Closing a pocket case and carrying its keys are this cap's two jobs. Heights are from its rim, which lands on a flat shoulder 36 mm across.

The body's neck is 26.5 mm across and 8.8 mm high, with 0.5 mm chamfers at root and tip. Its right-hand ridge (pitch 2.5 mm, 45° flanks, 0.25 mm crest at 28.5 mm diameter) runs 2.4 turns from 1.4 mm up and crosses +X at 2.5 mm. The capsule inside reaches 8.2 mm and may have 1.5 mm of end play.

The body's diamonds continue over the cap: 12 round, 3.5 mm high, 1.9 mm pyramids on a 34.4 mm root, cropped at 36 mm, one centred on +X at 0.75 mm.

A 2.2 mm cord loop, fitted fold first, ties on at +X and pulls with 50 N. Keep dust out. Expect 60 °C; 300 a year, no tooling.

The cord decides most of this cap. Its fold is 4.4 mm wide, so a 5.4 x 2.8 mm tunnel runs at 45° from the top out through the side. It leaves a bridge, rounded to 0.7 mm for the cord. About 4.6 mm² remains: 50/(2 × 4.6) = 5.4 MPa in shear. A plain 7 mm patch keeps grooves out of it.

PETG stands the heat, and a filament print needs no tooling. It is printed solid for the bridge's sake, top down, so the thread opens upward.

The socket is 29.1 mm across, 0.3 mm clear of the neck's ridge all round, and its own 1 mm ridge overlaps that by 0.7 mm. Set 0.95 mm below the neck's ridge, it touches just as the rim lands. The ceiling at 9.2 mm clears the neck by 0.4 mm and the capsule by 1 mm. Its 45° corner leaves only 1.1 mm under the tunnel.

The part in CadQuery (millimetres):

```python
"""Cap."""

import math

import cadquery as cq

CASE_R, CASE_H, CAP_H = 18, 122.5, 13
SEAM = CASE_H - CAP_H
END_BEVEL, SEAM_BEVEL = 1, 0.3
DIAMONDS, ROW, KNURL_DEPTH = 12, 3.5, 0.8
DIAMOND_RISE = 1.9  # height of the uncropped pyramid
ROOT_R = CASE_R - KNURL_DEPTH
NECK_R, PITCH, THREAD_DEPTH, TURNS = 13.25, 2.5, 1, 2.4  # thread 28.5 x 2.5 with 45 degree flanks
NECK_H, NECK_BEVEL, TIP_GAP = 8.8, 0.5, 0.4  # the neck runs on past its thread as a plain pilot
PLAY, LEAD_IN = 0.3, 0.2  # radial play; the cap's chamfer reaches this far past the thread's root
CAP_START = 0.8
RAMP = 45  # degrees over which a ridge's end rises out of its wall
CLOCKING = PLAY  # raises the cap's ridge, so that the flanks bear as the rim lands; tuned on a first print (0.1 is 14 degrees)
SINK = 0.05  # each ridge is rooted this far in its wall
CEILING = NECK_H + TIP_GAP
DISH_L, DISH_W, DISH_X = 11, 5.8, 12
DISH_DEPTH, DISH_END = 2.2, 14  # it ends in the tunnel's mouth
TUNNEL_W, TUNNEL_H = 5.4, 2.8  # for the cord's fold
BRIDGE_LEG, BRIDGE_R, RUN_OUT = 3.5, 0.7, 0.1  # the rounding runs out this far beyond top and side
LAND_D = 7  # plain patch behind the hitch, so that no groove notches the bridge


def knurled(start, height, lower_bevel, upper_bevel, lands):
    """The length of the knurled outside that begins at start above the case's foot; lands stay plain."""
    half = 180 / DIAMONDS
    left, right = ((ROOT_R * math.cos(a), ROOT_R * math.sin(a), 0)
                   for a in (-math.radians(half), math.radians(half)))
    low, high, apex = (ROOT_R, 0, -ROW / 2), (ROOT_R, 0, ROW / 2), (ROOT_R + DIAMOND_RISE, 0, 0)
    rows = [cq.Location((0, 0, i * ROW / 2 - start), (0, 0, 1), (i + 1) * half)
            for i in range(math.floor(2 * start / ROW) - 1, math.ceil(2 * (start + height) / ROW) + 2)]
    turns = [cq.Location((0, 0, 0), (0, 0, 1), 2 * half * k) for k in range(DIAMONDS)]

    def facets(places, corner, point):
        pair = [cq.Face.makeFromWires(cq.Wire.makePolygon([side, corner, point], close=True))
                for side in (left, right)]
        return [face.moved(row * turn) for row in places for turn in turns for face in pair]

    pyramids = facets(rows, low, apex) + facets(rows, high, apex)
    ends = facets(rows[:1], low, (0, 0, -ROW)) + facets(rows[-1:], high, (0, 0, ROW))
    knurl = cq.Workplane(obj=cq.Solid.makeSolid(cq.Shell.makeShell(pyramids + ends)))
    return (  # the pyramids' points are cropped by the outside diameter
        cq.Workplane("XZ")
        .polyline([(0, 0), (CASE_R - lower_bevel, 0), (CASE_R, lower_bevel),
                   (CASE_R, height - upper_bevel), (CASE_R - upper_bevel, height), (0, height)])
        .close()
        .revolve(360, (0, 0, 0), (0, 1, 0))
        .intersect(knurl.union(lands))
    )


def thread_ridge(root_r, way, start, phase):
    """A right-hand ridge with ramped ends, outward (way 1) or inward (-1); its helix passes +X at the height phase."""
    crest = PITCH / 4 - THREAD_DEPTH / 2
    foot, half = crest + THREAD_DEPTH + SINK, 180 * TURNS - RAMP

    def screwed(angle):
        return cq.Location((0, 0, PITCH * angle / 360), (0, 0, 1), angle)

    root, tip = root_r - way * SINK, root_r + way * THREAD_DEPTH
    tooth = cq.Workplane("XZ").polyline([(root, -foot), (tip, -crest), (tip, crest), (root, foot)]).close()
    profile = tooth.val()
    arc = tooth.sweep(cq.Wire.makeHelix(PITCH, PITCH * half / 360, root_r), isFrenet=True).val()
    lengths = [arc, arc.moved(screwed(half))]
    for end, turn in ((0, -RAMP), (2 * half, RAMP)):
        lengths.append(cq.Solid.makeLoft([
            profile.moved(screwed(end + turn * k / 4) * cq.Location((-way * (THREAD_DEPTH + SINK) * k / 4, 0, 0)))
            for k in range(5)
        ]))
    place = cq.Location((0, 0, phase)) * screwed(360 * (start - phase) / PITCH + RAMP)
    return cq.Workplane().newObject([length.moved(place) for length in lengths])


def cord_passage():
    x, z, leg = CASE_R + RUN_OUT, CAP_H + RUN_OUT, BRIDGE_LEG + 2 * RUN_OUT
    # the tunnel's centre line, round the bridge
    loop = cq.Wire.makePolygon([(x, 0, z), (x - leg, 0, z), (x, 0, z - leg)], close=True)
    path = loop.fillet2D(BRIDGE_R, loop.Vertices()).offset2D(TUNNEL_H / 2)[0]
    tunnel = (
        cq.Workplane(cq.Plane(path.positionAt(0), (0, 1, 0), path.tangentAt(0)))
        .slot2D(TUNNEL_W, TUNNEL_H)
        .sweep(path, transition="transformed")
    )
    half_dish = (
        cq.Sketch()
        .ellipse(DISH_L / 2, DISH_W / 2)
        .push([(DISH_END - DISH_X - DISH_L / 2, DISH_W / 2)])
        .rect(DISH_L, DISH_W, mode="i")
    )
    dish = (
        cq.Workplane("XZ", origin=(DISH_X, 0, CAP_H - DISH_DEPTH + DISH_W / 2))
        .placeSketch(half_dish)
        .revolve(360, (0, 0, 0), (1, 0, 0))
    )
    return tunnel.union(dish)


r = NECK_R + THREAD_DEPTH + PLAY
flat, mouth = NECK_R - NECK_BEVEL, r + LEAD_IN
ridge = thread_ridge(r, -1, CAP_START, CLOCKING - PITCH / 2)
socket = (
    cq.Workplane("XZ")
    .polyline([(0, 0), (r, 0), (r, CEILING - r + flat), (flat, CEILING), (0, CEILING)])
    .close()
    .revolve(360, (0, 0, 0), (0, 1, 0))
    .cut(ridge)
    .union(cq.Workplane(obj=cq.Solid.makeCone(mouth + PITCH, mouth - PITCH, 2 * PITCH, cq.Vector(0, 0, -PITCH))))
)
land = (
    cq.Workplane("YZ", origin=(NECK_R, 0, CAP_H - BRIDGE_LEG / 2))
    .circle(LAND_D / 2)
    .extrude(LAND_D)
)
blank, passage = knurled(SEAM, CAP_H, SEAM_BEVEL, END_BEVEL, land), cord_passage()
cap = blank.cut(socket).cut(passage)

result = cap
```
